- Upright cross wall of a driverless pallet stacker, between battery and mast. 120 a year, indoors.
- Datum: floor on the centreline; y across, z up, mm.
- Two legs, 100 wide, run through at y ±265, z 25 to 80. A mast foot plate, z 25 to 45, butts on between them.
- Side walls' inner faces: y ±402. Floor plate's top outside the legs: z 55. All are welded on.
- Two 15 thick mast stays are welded on at y ±207.5, z 45 to 860. Each pulls upright with up to 36 kN.
- Battery and stays leave 16 fore and aft.
- Deck underside: z 891, two M5 screws from above at y ±305.
- Battery clamps: M8 at y ±350, z 705 and 755, to be set by 2 up or down.
- Cable reel: M6 at y 358, z 82 and 268. Door catch, with M4 threads of its own: y -388, z 787 and 817.
- Grommets for 40 holes: (372, 320) and (0, 830).

Everything here lies in one plane, so a flat laser-cut plate does it, welded in with the frame. I take S355, 12 mm thick. If only 100 mm of width beside each stay works, the pull gives 36,000 / (100 x 12) = 30 MPa. The thickness also serves the deck: an M5 thread goes into the top edge with 3.5 mm of metal on each side, and no flange has to be folded.

The lower edge is stepped. It reaches z 25 between the legs to meet the mast's foot plate, rises to 80 over each leg, and stands on the floor plate at 55 outside them. Each piece it meets thus gets a straight weld.

The clamp holes are 13.5 for M8 screws, which gives 2.7 mm of setting each way. They need thick washers. Reel holes are tapped M6, and the catch has plain 4.5 holes because its threads are in the catch.

CAD program (build123d, mm):

```python
"""Bulkhead."""

import math
from build123d import *

SIDES = (-1, 1)  # door side, far side
Z = Vector(0, 0, 1)
CLEAR = {3: 3.4, 4: 4.5, 5: 5.5, 6: 6.6, 8: 9, 10: 11, 12: 13.5, 16: 17.5}  # screw clearance holes, ISO 273
PITCH = {3: 0.5, 4: 0.7, 5: 0.8, 6: 1, 8: 1.25, 10: 1.5, 12: 1.75, 16: 2}
HALF = 410
REAR = 500
WALL = 8
INSIDE = HALF - WALL
BASE_Z = 40
BASE_T = 15
TOP = 895
FLOOR = BASE_Z + BASE_T
PARTITION_X, PARTITION_T, BULKHEAD_T = 324, 10, 12
BULKHEAD_X = REAR - BULKHEAD_T
DECK_T = 4
DECK_SCREW_Y = 305
CATCH_Y, CATCH_Z = -388, (787, 817)
HOSE_OUT = (372, 320)
LOOM_OUT = (0, 830)
WAY_D = 40
FORK, FORK_SPAN = (1150, 160, 70), 690
LEG_Y = (FORK_SPAN - FORK[1]) // 2
LEG = (100, 55)
LEG_Z = 25
LEG_TOP = LEG_Z + LEG[1]
REEL_AT = (REAR + 90, 358, 175)
REEL_HOLES = 186
BATTERY = (146, 650, 680)
CLAMP_SCREW_Y = 350
CLAMP_SCREW_Z = (-55, -5)
BATTERY_TOP = LEG_TOP + BATTERY[2]


def sin(angle):
    return math.sin(math.radians(angle))


def tan(angle):
    return math.tan(math.radians(angle))


def both_sides(half, axis=1):
    """A line of points and its mirror image, in order."""
    return list(half) + [tuple(-v if k == axis else v for k, v in enumerate(p)) for p in reversed(half)]


def rounded_wire(points):
    """A closed outline through (u, v) or (u, v, corner radius)."""
    corners, edges, ends = [Vector(p[:2]) for p in points], [], []
    for k, (p, here) in enumerate(zip(points, corners)):
        back, on = (corners[k - 1] - here).normalized(), (corners[(k + 1) % len(corners)] - here).normalized()
        radius, half = sum(p[2:]), back.get_angle(on) / 2
        ends.append((here + back * (radius / tan(half)), here + on * (radius / tan(half))))
        if radius:
            edges.append(Edge.make_three_point_arc(ends[-1][0], here + (back + on).normalized() * (radius / sin(half) - radius), ends[-1][1]))
    edges += [Edge.make_line(a[1], b[0]) for a, b in zip(ends, ends[1:] + ends[:1]) if (a[1] - b[0]).length > 1e-6]
    return Wire(edges)


def outline(points, mode=Mode.ADD):
    add(Face(rounded_wire(points)), mode=mode)


def holes(d, points):
    with Locations(*points):
        Circle(d / 2, mode=Mode.SUBTRACT)


def about(size, centre=0):
    return centre - size / 2, centre + size / 2


def boss(d, start, way, length, mode=Mode.ADD):
    add(Solid.make_cylinder(d / 2, length, Plane(start, z_dir=way)), mode=mode)


def bore(d, start, way, depth):
    boss(d, start, way, depth, Mode.SUBTRACT)


def drill(d, start, way, depth, core=None):
    """A blind hole that ends in the drill's point; core is the drill under a thread."""
    bore(d, start, way, depth)
    r = (core or d) / 2
    add(Solid.make_cone(r, 0, r / tan(59), Plane(Vector(start) + way * depth, z_dir=way)), mode=Mode.SUBTRACT)


def tapped(d, start, way, depth):
    drill(d, start, way, depth, d - PITCH[d])


DECK_SCREWS = [(x, y) for x in (PARTITION_X + PARTITION_T / 2, BULKHEAD_X + BULKHEAD_T / 2) for y in about(2 * DECK_SCREW_Y)]
CLAMP_SCREWS = [(s * CLAMP_SCREW_Y, BATTERY_TOP + z) for s in SIDES for z in CLAMP_SCREW_Z]
REEL_SCREWS = [(REEL_AT[1], z) for z in about(REEL_HOLES, REEL_AT[2])]

inner, outer = about(LEG[0], LEG_Y)
with BuildPart() as wall:
    with BuildSketch(Plane.YZ):
        outline(both_sides([(inner, LEG_Z), (inner, LEG_TOP), (outer, LEG_TOP), (outer, FLOOR), (INSIDE, FLOOR), (INSIDE, TOP - DECK_T, 3)], 0))
        holes(WAY_D, [HOSE_OUT, LOOM_OUT])
        holes(CLEAR[12], CLAMP_SCREWS)  # oversize, to set the clamps down on the battery
        holes(6, REEL_SCREWS)
        holes(CLEAR[4], [(CATCH_Y, z) for z in CATCH_Z])
    extrude(amount=BULKHEAD_T)
    for _, y in DECK_SCREWS[2:]:
        tapped(5, (BULKHEAD_T / 2, y, TOP - DECK_T), -Z, 14)

result = wall.part
```
